Each wheel of a four-wheeled combat robot turns on a fixed 25 mm axle, held at both ends. Something has to keep the wheel's two bearings at their distance from the frame, one piece on each side of the wheel.

Along the axle, the piece fills 42 mm between a flat steel frame face and a bearing's inner ring. The ring is 25 mm in the bore and 33.6 mm outside; beyond that diameter sits the seal, which turns with the wheel. The wheel's hub, 52 mm in the bore, turns round part of the piece. On one side the frame's hole is a slot 25.3 wide and 27.3 long.

An M10 bolt in the axle's end clamps the whole row with about 25 kN. The piece doesn't turn. Dust and wet are normal. Eight a year.

This is a plain sleeve in compression, turned from 6061 bar. The outside is 32 mm: it bears on the inner ring and stays 0.8 mm inside the ring's edge all round, so it can't rub the seal.

The bore is 25.5 mm, half a millimetre over the axle, because the sleeve must still slide off when the axle is scratched. It has no centring to do.

Both ends have 0.5 mm chamfers inside and out. That leaves a flat face from 26.5 to 31 mm across, 203 mm². The bearing's ring touches less of it, because its bore edge is rounded by up to 1.5 mm: from 28 to 31 mm across, 139 mm², and 25,000 / 139 = 180 MPa. That is three quarters of the 240 MPa that 6061-T6 bar bears at least before it yields, so the sleeve holds. The slot's long ends take less than that off the other face and do no harm.

Length is the one size that matters: 42 mm, with the ends faced square so that the bearing isn't tilted. The same sleeve serves both sides of the wheel.

CAD program (FreeCAD, mm):

```python
"""End spacer."""

import FreeCAD as App
import Part
from FreeCAD import Vector

EDGE = 0.5  # lead-in chamfer of turned pieces
AXLE_D = 25
SPACER_D, END_SPACER_L, SLIP = 32, 42, 0.5


def end_rims(part):
    """The round edges of a turned piece's two ends."""
    return [e for e in part.Edges if isinstance(e.Curve, Part.Circle)]


def sleeve(outside, bore, length):
    part = Part.makeCylinder(outside / 2, length)
    part = part.cut(Part.makeCylinder(bore / 2, length))
    return part.makeChamfer(EDGE, end_rims(part))


def make_end_spacer():
    return sleeve(SPACER_D, AXLE_D + SLIP, END_SPACER_L)


result = make_end_spacer()
Part.show(result)
```
